A large formed plastic lid covers the nose and roof of a delivery trolley, hinged at the rear and latched at the front. Alone it is too limp. Design the stiffener along its middle.

Datum: floor under the front axle; y rearward, z up. The lid's inside is flat at z = 1,191 over the roof, then falls through (y, z) = (18, 1,100), (-49, 1,016) and (-170, 836) to its front edge at (-260, 646). At the rear you join the front edge of a steel bar, at y = 267.5, its top against the lid. A gas spring's steel lug joins your side as far forward as y = 227. In front, a plastic striker plugs into your end; its latch pin is at (-208, 687).

The latch pulls on its pin with up to 150 N, downward and 40° to the rear. The lid grows with heat more than metal does. 300 a year.

The latch's pull governs. Its lever about the front of the spring's lug is 0.65 m, so 150 N gives at most 98 N m, if the lid's edges take no share. A 20 x 20 x 1.5 square tube has a modulus of 584 mm³, and sees 168 MPa. S355 leaves a factor of 2.1.

Square tube gives a flat face towards the lid, a flat side for the lug, and an open end with a 17 mm bore for the striker.

The lid curves all the way, but the rib need not. Four straight legs with bends of 49, 5 and 7° follow it closely. All bends have one radius, 60 mm on the axis, and lie in one plane, so one die makes them without turning the tube.

Along the roof the rib lies against the lid. Further down it stays about 2 to 5 mm away. That gap is filled with elastic adhesive, which lets the plastic grow past the steel. The rib ends at (-206, 741), just above the latch.

CAD program (build123d, mm):

```python
"""Lid rib."""

import math
from build123d import *

def polar(r, angle):
    return r * math.cos(math.radians(angle)), r * math.sin(math.radians(angle))


SKIN = [(296, 332, -318, 562, 3.4), (476, 331, -303, 561, 3.35), (656, 329, -261, 558, 3.25),
        (836, 322, -176, 550, 3.15), (1016, 304, -55, 533, 3.1), (1196, 270, 96, 506, 3.1)]
STEP = 2
ROOF_Z = SKIN[-1][0] - STEP
LID_T = 3
LID_BACK = 320
LID_HOLE_Y = LID_BACK - 40
LID_BAR = (25, 6)
RIB, RIB_WALL, RIB_CORNER, RIB_BEND, RIB_LEGS = 20, 1.5, 3, 60, [(160, 0), (180, 49), (195, 54), (167, 61)]  # square tube under the lid's middle: length and slope of each leg
RIB_START = Vector(0, LID_HOLE_Y - LID_BAR[0] / 2, ROOF_Z - LID_T - RIB / 2)


def rib_points():
    points = [RIB_START]
    for length, slope in RIB_LEGS:
        points.append(points[-1] - Vector(0, *polar(length, slope)))
    return points


with BuildPart() as rib:
    with BuildLine() as path:
        FilletPolyline(*rib_points(), radius=RIB_BEND)
    with BuildSketch(Plane(RIB_START, x_dir=(1, 0, 0), z_dir=(0, -1, 0))):
        RectangleRounded(RIB, RIB, RIB_CORNER)
        RectangleRounded(RIB - 2 * RIB_WALL, RIB - 2 * RIB_WALL, RIB_CORNER - RIB_WALL, mode=Mode.SUBTRACT)
    sweep(path=path.line)

result = rib.part
```
